Paper tags stand in a magazine under a small shoe, which keeps their top edges in line. The shoe hangs from a clamp; the part wanted here joins them.

- Shoe: 8 mm thick, with a reamed 6 mm hole from its top face right through. This joint is never undone.
- Clamp: 8 mm bore, from 13 to 31 mm above the shoe's top. An M4 set screw presses from the side at 22 mm.
- For low tags the shoe is set up to 12 mm further down, and the set screw must still grip.
- The stack leans on the shoe with about 3 N.
- Nothing may reach through the shoe, where the tags are.
- 200 are needed each year.

With 3 N to carry, the neighbours' bores decide the size: 8 mm bright bar in 303 stainless, used as it comes. Only the lower end is turned, to a spigot 6.03 mm wide.

The spigot is 5 mm long and is pressed into the shoe's 6 mm hole. It ends 3 mm above the shoe's underside, so it can't touch a tag. The shoulder above it rests on the shoe and keeps it square.

The 8 mm part is 37.8 mm long, so it stands about 7 mm above the clamp in the normal setting. Lowered by 12 mm, its top is still nearly 4 mm above the set screw. The surface has no flat or groove, which leaves height and angle free. Both ends are chamfered, to start the press fit and to enter the clamp.

The model, in OpenSCAD:

```openscad
// Retainer post, upright: z = 0 is the spigot's lower end, 5 mm below the shoe's top.

$fn = 96;

EDGE = 0.4;  // broken edges and lead-ins
SPIGOT_PRESS = 0.03;
CARD_H = 42;
STEM_D = 8;
POST_TOP = 88;
SPIGOT = [6, 5];  // diameter, length
SHOE_H = 8;

SHOE_W0 = CARD_H + 0.2;
POST_Z = SHOE_W0 + SHOE_H - SPIGOT[1];

// A shaft along z: a lower and an upper step of [diameter, length], both ends chamfered.
module turned(lower, upper, lead = EDGE) {
    first = lower[0] / 2;
    last = upper[0] / 2;
    z = lower[1] + upper[1];
    rotate_extrude()
        polygon([
            [0, 0],
            [first - lead, 0],
            [first, lead],
            [first, lower[1]],
            [last, lower[1]],
            [last, z - lead],
            [last - lead, z],
            [0, z]
        ]);
}

turned([SPIGOT[0] + SPIGOT_PRESS, SPIGOT[1]], [STEM_D, POST_TOP - POST_Z - SPIGOT[1]]);
```
